A DC motor hangs under an 8 mm aluminium plate with its shaft up, and turns a rope drum. I need the piece between motor and plate, so that motor and drum come out downward together.

Datum: the motor's axis and the plate's underside.

- Plate: a 32 mm bore on the axis, and four M4 threads at 26 x 44 mm.
- Motor: 38 mm in diameter, 0.57 kg, with a pilot of 16 mm and six M3 threads 5.5 mm deep on a 22 mm circle. Its flange lies 4 mm below the plate.
- Drum: 14 mm in diameter, starting 1 mm below the plate's underside.
- A second motor stands 50 mm away, in the direction of the 26 mm pitch.
- Load: 0.42 N m of torque, and a share of the rope's 90 N side pull.

Two a year.

The drum must return to the same axis after service, so location and fastening are kept apart. A spigot of 31.97 mm enters the plate's 32 mm bore, and four M4 screws from below only hold.

The flange is 40 x 54 mm and 4 mm thick, which puts the motor at its height. It leaves 10 mm to the next mount. The M4 heads lie 25.6 mm from the axis, about 3 mm clear of the motor's case, so a key reaches them with the motor in place.

The spigot is 4 mm high, so the middle is 8 mm thick. M3 x 12 screws pass through it from above and enter the motor by 4 mm. A 16 mm bore centres the pilot and leaves 1 mm round the drum. I mill it from 6061-T6, and a small chamfer leads the pilot in.

The model, in OpenSCAD:

```openscad
// Motor mount. z = 0 bears on the drive plate's underside.

$fn = 96;

// a motor comes out downward with its mount and drum
MOUNT_W = 40;
MOUNT_D = 54;
MOUNT_R = 5;
MOUNT_T = 4;
MOUNT_BORE = 32;
MOUNT_SCREW_PITCH = [26, 44];
SPIGOT_PLAY = 0.03;
MOTOR_PILOT = 16;
MOTOR_CIRCLE = 22;
CLEARANCE_M3 = 3.4;
CLEARANCE_M4 = 4.5;
LEAD_IN = 0.3;
SIDES = [-1, 1];  // left, right
eps = 0.01;

module mount_outline() {
    offset(r = MOUNT_R)
        square([MOUNT_W - 2 * MOUNT_R, MOUNT_D - 2 * MOUNT_R], center = true);
}

module hole(d) {
    cylinder(h = 2 * MOUNT_T + 2 * eps, d = d, center = true);
}

module mount() {
    difference() {
        union() {
            translate([0, 0, -MOUNT_T])
                linear_extrude(MOUNT_T)
                    mount_outline();
            translate([0, 0, -eps])
                cylinder(h = MOUNT_T + eps, d = MOUNT_BORE - SPIGOT_PLAY);
        }

        // motor flange: pilot 16, six M3 on a circle of 22
        hole(MOTOR_PILOT);
        for (k = [0:5])
            rotate([0, 0, 60 * k])
                translate([MOTOR_CIRCLE / 2, 0, 0])
                    hole(CLEARANCE_M3);

        for (a = SIDES, b = SIDES)
            translate([a * MOUNT_SCREW_PITCH[0] / 2, b * MOUNT_SCREW_PITCH[1] / 2, 0])
                hole(CLEARANCE_M4);

        translate([0, 0, -MOUNT_T - eps])
            cylinder(h = LEAD_IN + 2 * eps,
                     r1 = MOTOR_PILOT / 2 + LEAD_IN + eps,
                     r2 = MOTOR_PILOT / 2 - eps);
    }
}

mount();
```
